In each hip of a small humanoid one servo lies flat under the bracket above it. We need the piece between them, 2,000 a year, fit for left and right.

Take the servo's shaft as datum, x toward the tail. The case spans x = -10 to 30, is 20 mm high as it lies, and 40.5 mm across between its shaft faces. Pilots for 2 mm tapping screws: (20, ±7) and (27, 0) on the driven face; (12.5, ±7.5), (27.5, ±7.5) and (-7.5, ±7.5) on the other. On that other side a 20 mm disc turns about the shaft, its near face 22.3 mm from the case's middle. Round bosses up to 13 mm across surround the shaft on both faces.

The bracket above has M3 holes at x = -2.5 and 27.5, 5 mm either side of the middle. Keep the height between shaft and bracket low: it lengthens the leg. The servo stalls at 1.27 N m.

To keep the leg short I lay a shallow channel over the side of the case. It is 1.5 mm 5052-H32, laser cut with two bent flanges, which suits 2,000 a year. The web's top is 15 mm above the shaft. That leaves 3.5 mm over the case, just enough for an M3 nut with the screw's end showing.

The flanges are 11 mm deep and reach only the upper row of pilots. Those three screws stand in one line within 15 mm, and at stall the outer ones would take 85 N each. A fourth screw at the nose, 35 mm from the furthest, brings the worst down to about 38 N.

That screw sits partly under the turning disc, with 0.45 mm between disc and flange, so its hole is countersunk. It is drilled after bending. Both flanges have the same holes, so the part fits either hip. A 7 mm radius notch clears the bosses.

The part in FreeCAD (millimetres):

```python
"""Hip holder. About the hip pitch servo's shaft: a channel over the side of its case, the web toward +y."""

import math
import FreeCAD as App
import Part
from FreeCAD import Vector

T, BEND_R = 1.5, 1.5
SETBACK = T + BEND_R  # of a square bend, from its outer face
M3_HOLE = 3.2
CASE_HOLE = 2.2
SHAFT_HOLE = 8
CASE_SCREW_HEAD = 3.8
SEAT_PLAY = 0.2  # of a servo in its channel; the case's chamfers lead it in, and the screws close the cheeks
SERVO_H = 40.5
FACE = SERVO_H / 2
PATTERN_X, SQUARE, CIRCLE_R = 20, 7.5, 7  # the case's screw pattern: its middle, half its square, its circle
DRIVEN_PILOTS = [(PATTERN_X, CIRCLE_R), (PATTERN_X, -CIRCLE_R), (PATTERN_X + CIRCLE_R, 0)]
IDLER_PILOTS = [(PATTERN_X + i * SQUARE, j * SQUARE) for i in (-1, 1) for j in (1, -1)]
NOSE_PILOTS = [(-SQUARE, SQUARE), (-SQUARE, -SQUARE)]
WEB_BOLTS = [(CIRCLE_R * math.cos(math.radians(a)), CIRCLE_R * math.sin(math.radians(a))) for a in (45, 135, 225, 315)]
WIDE_BOLTS = [(15 * i, 5 * j) for i in (1, -1) for j in (1, -1)]
HOLDER_HALF = FACE + SEAT_PLAY / 2 + T
HIP_DROP, HIP_OFFSET, HIP_HOLDER_X, HIP_HOLDER_EDGE, HIP_SPARE_Z = 15, 12.5, (-11, 32), 4, 14
HIP_NOTCH_R = 7
HIP_NOSE_SCREW = NOSE_PILOTS[0]  # countersunk, so that it clears the idler disc and centres the case


def web_hole(diameter, x, z):
    """A cutter through the web, at x and z from the middle of its bolt pattern."""
    return Part.makeCylinder(diameter / 2, T, Vector(HIP_OFFSET + x, HIP_DROP - T, z), Vector(0, 1, 0))


def flange_hole(radius, x, y):
    """A cutter through both flanges."""
    return Part.makeCylinder(radius, 2 * HOLDER_HALF, Vector(x, y, -HOLDER_HALF))


nose, tail = HIP_HOLDER_X
middle = (nose + tail) / 2
length, depth = tail - nose, HIP_DROP - HIP_HOLDER_EDGE
inner_half = HOLDER_HALF - T

holder = Part.makeBox(length, depth, 2 * HOLDER_HALF, Vector(nose, HIP_HOLDER_EDGE, -HOLDER_HALF))
holder = holder.cut(Part.makeBox(length, depth - T, 2 * inner_half, Vector(nose, HIP_HOLDER_EDGE, -inner_half)))

# the bends, outside and inside, then the flanges' corners
for x, y, radius in (
    (middle, HIP_DROP, SETBACK),
    (middle, HIP_DROP - T, BEND_R),
    (tail, HIP_HOLDER_EDGE, 2),
    (nose, HIP_HOLDER_EDGE, 1.5),
):
    edges = [e for e in holder.Edges if abs(e.CenterOfMass.x - x) < 0.01 and abs(e.CenterOfMass.y - y) < 0.01]
    holder = holder.makeFillet(radius, edges)

cutters = [web_hole(SHAFT_HOLE, 0, 0)]
for x, z in WEB_BOLTS + WIDE_BOLTS + [(y, math.copysign(HIP_SPARE_Z, x)) for x, y in WIDE_BOLTS]:
    cutters.append(web_hole(M3_HOLE, x, z))

cutters.append(flange_hole(HIP_NOTCH_R, 0, 0))
for x, y in [(x, y) for x, y in DRIVEN_PILOTS + IDLER_PILOTS if y > 0] + [HIP_NOSE_SCREW]:
    cutters.append(flange_hole(CASE_HOLE / 2, x, y))
holder = holder.cut(cutters)

sink = (CASE_SCREW_HEAD - CASE_HOLE) / 2  # depth of a 90 degree countersink
for side in (1, -1):
    top = Vector(*HIP_NOSE_SCREW, side * HOLDER_HALF)
    holder = holder.cut(Part.makeCone(CASE_SCREW_HEAD / 2, CASE_HOLE / 2, sink, top, Vector(0, 0, -side)))

result = holder.removeSplitter()
Part.show(result)
```
